Anyone about to lift the steel cover from a changeover switch's drive, in which mains wiring lies, should first see a printed warning on its top. The powder-coated cover offers a flat field without holes, 105 mm wide and 63 mm deep, between its screws and the openings for the control plugs. The warning must stay put and legible in an indoor cabinet at −5 to 40 °C, bears no load, and is needed 3,000 times a year.

The warning needs a surface that takes print and holds to paint without further parts. A self-adhesive PET film does both, and its 0.2 mm thickness gives a passing hand or cable little edge to catch.

It is a plain rectangle of 30 × 22 mm, which fits the 105 × 63 mm field with room on every side, so it covers neither screws nor plug openings even if stuck on a little askew. A steel-rule die cuts the outline, with corners rounded to 0.5 mm; such a die is cheap enough for 3,000 pieces a year.

The part in FreeCAD (millimetres):

```python
"""Warning label."""

import FreeCAD as App
import Part
from FreeCAD import Vector

FILM = 0.2
WARNING_SIZE = (30, 22)


def film(width, height, thickness):
    sheet = Part.makeBox(width, height, thickness, Vector(-width / 2, -height / 2, 0))
    corners = [e for e in sheet.Edges if abs(e.CenterOfMass.z - thickness / 2) < 1e-4]
    return sheet.makeFillet(0.5, corners)


result = film(*WARNING_SIZE, FILM)
Part.show(result)
```
